Design the barrel of a hydraulic cylinder that lifts one stage of an operating table's column. Two identical ones stand side by side. Datum: the end that the base closes.

- Piston: 40 mm, 20 mm long, travelling from 12 to 282 mm. Fully out, its seal ends at 277.2 mm.
- Base: a 39.8 mm spigot, welded on at the datum.
- Gland: from 282 mm, with a 36 mm collar up to 289 mm that leaves the oil room, then a 41.9 mm land, an O-ring groove from 291.5 to 296.9 mm, an M45x1.5 thread from 301.5 to 309 mm, and a flange that stops against the barrel's end at 312 mm, on one of the two cylinders with a 15 mm plate of the column clamped between them.
- Port bosses with 11.9 mm spigots at 9 and 285 mm, 39° to either side of the line to the other barrel.
- Room: axes 53 mm apart, and a tube wall 27.5 mm from each axis.
- Pressure: 230 bar.
- 600 a year.

Honed S355 tube comes with the bore that the piston seal needs, so only its ends and ports are machined. It is faced to 312 mm, counterbored and threaded at one end, drilled in a jig and blackened.

The outside is 50 mm, which leaves 3 mm between the barrels and 2.5 mm to the tube wall. The weakest pressurised section is the 42 mm counterbore: 23 × (25² + 21²)/(25² − 21²) = 133 MPa.

The counterbore runs from 282 to 297.5 mm. It takes the gland's land and its O-ring, and the rod-side port breaks into it. A 4 mm cone leads from there down to the 40 mm bore, so the piston's seal goes in past the thread uncut. A plain 12 mm port would still cut it: the hole would reach down to 279 mm, where the cone has narrowed to 40.5 mm and presses the seal, 41.4 mm when free, against the hole's edge. So this port is a flat-bottomed 12 mm seat, 3.2 mm deep, for the boss's 3 mm spigot, and a 5 mm hole from there on, which opens from 282.5 to 287.5 mm, wholly in the counterbore. The seat's floor is only 0.8 mm thick at its thinnest, but has oil at the same pressure on both sides. The cone starts at 278 mm, 0.8 mm beyond the seal's last position, so the seal never leaves the honed bore in use.

The part in build123d (millimetres):

```python
"""Lift cylinder barrel."""

from collections import namedtuple
from math import acos, sin, tan
from build123d import *

X = Vector(1, 0, 0)
Z = Vector(0, 0, 1)
STAGE_STROKE = 250
CAP_T = 15
BORE = 40
PITCH_BORE = 45
BARREL_WALL = 5
BASE_FLANGE = 16
BASE_NOSE = 12
EYE_BASE = 34
PISTON_L = 20
GLAND_IN = 30
COUNTERBORE = 1
PORT_IN = (9, 27)
PORT_D = 12
PORT_SEAT = 3.2  # depth of the rod side's blind seat for its boss
PORT_HOLE = 5
PORT_SPREAD = {"lift": 39, "lower lift": 39, "short": -10, "pitch": 0}
Ram = namedtuple("Ram", "bore stroke base neck proud")  # base: its length outside the barrel; neck: the plate that its gland passes; proud: the closed rod beyond the gland
RAMS = {"short": Ram(BORE, 112, EYE_BASE, 0, 1), "pitch": Ram(PITCH_BORE, 118, EYE_BASE, 0, 1), "lift": Ram(BORE, STAGE_STROKE, BASE_FLANGE, CAP_T, 4),
        "lower lift": Ram(BORE, STAGE_STROKE, BASE_FLANGE, 0, 22.5)}


def closed_face(runs):
    """A face from runs of one point or of three (an arc), joined by straight lines."""
    edges = []
    for run, following in zip(runs, runs[1:] + runs[:1]):
        if len(run) == 3:
            edges.append(Edge.make_three_point_arc(*run))
        if (run[-1] - following[0]).length > 1e-6:
            edges.append(Edge.make_line(run[-1], following[0]))
    face = Face(Wire(edges))
    return face if face.normal_at().Z > 0 else -face


def outline(corners):
    """A face through corners (u, v), or (u, v, radius) where the corner is rounded."""
    points, runs = [Vector(c[0], c[1]) for c in corners], []
    for k, (corner, here) in enumerate(zip(corners, points)):
        back, ahead = (points[k - 1] - here).normalized(), (points[(k + 1) % len(points)] - here).normalized()
        radius, half = corner[2] if len(corner) > 2 else 0, acos(max(-1, min(1, back.dot(ahead)))) / 2
        runs.append([here + back * (radius / tan(half)), here + (back + ahead).normalized() * (radius / sin(half) - radius), here + ahead * (radius / tan(half))] if radius else [here])
    return closed_face(runs)


def turned(profile, plane=Plane.XY, mode=Mode.ADD):
    """Revolves corners (radius, height) about the plane's normal."""
    revolve(plane * (Plane.XZ * outline(profile)), Axis(plane.origin, plane.z_dir), mode=mode)


def drill(points, along, diameter, depth, sink=0):
    """Holes from the points; sink is the diameter of a 90 degree countersink. A hole at a thread's size is tapped."""
    radius = diameter / 2
    mouth = [(sink / 2, 0), (radius, sink / 2 - radius)] if sink else [(radius, 0)]
    for point in points:
        turned([(0, 0), *mouth, (radius, depth), (0, depth)], Plane(origin=point, z_dir=along), Mode.SUBTRACT)


def barrel_length(kind):
    return RAMS[kind].stroke + BASE_NOSE + PISTON_L + GLAND_IN


def barrel_ports(kind):
    """Where each port meets the barrel's outside, and the way out."""
    radius, spread = RAMS[kind].bore / 2 + BARREL_WALL, PORT_SPREAD[kind]
    return [(out * radius + Z * z, out) for z, out in ((PORT_IN[0], X.rotate(Axis.Z, spread)), (barrel_length(kind) - PORT_IN[1], X.rotate(Axis.Z, -spread)))]


def gland_thread(bore):
    return bore + 5


kind = "lift"

length, bore, thread = barrel_length(kind), RAMS[kind].bore / 2, gland_thread(RAMS[kind].bore) / 2
with BuildPart() as part:
    turned([(bore, 0), (bore + BARREL_WALL, 0), (bore + BARREL_WALL, length), (thread + 0.5, length), (thread, length - 0.5), (thread, length - 12), (bore + COUNTERBORE, length - 14.5),
            (bore + COUNTERBORE, length - GLAND_IN), (bore, length - GLAND_IN - 4)])
    (base_port, base_out), (rod_port, rod_out) = barrel_ports(kind)
    drill([base_port], -base_out, PORT_D, BARREL_WALL + 2)
    drill([rod_port], -rod_out, PORT_D, PORT_SEAT)
    drill([rod_port], -rod_out, PORT_HOLE, BARREL_WALL + 2)  # opens only into the counterbore, clear of the piston's seal

result = part.part
```
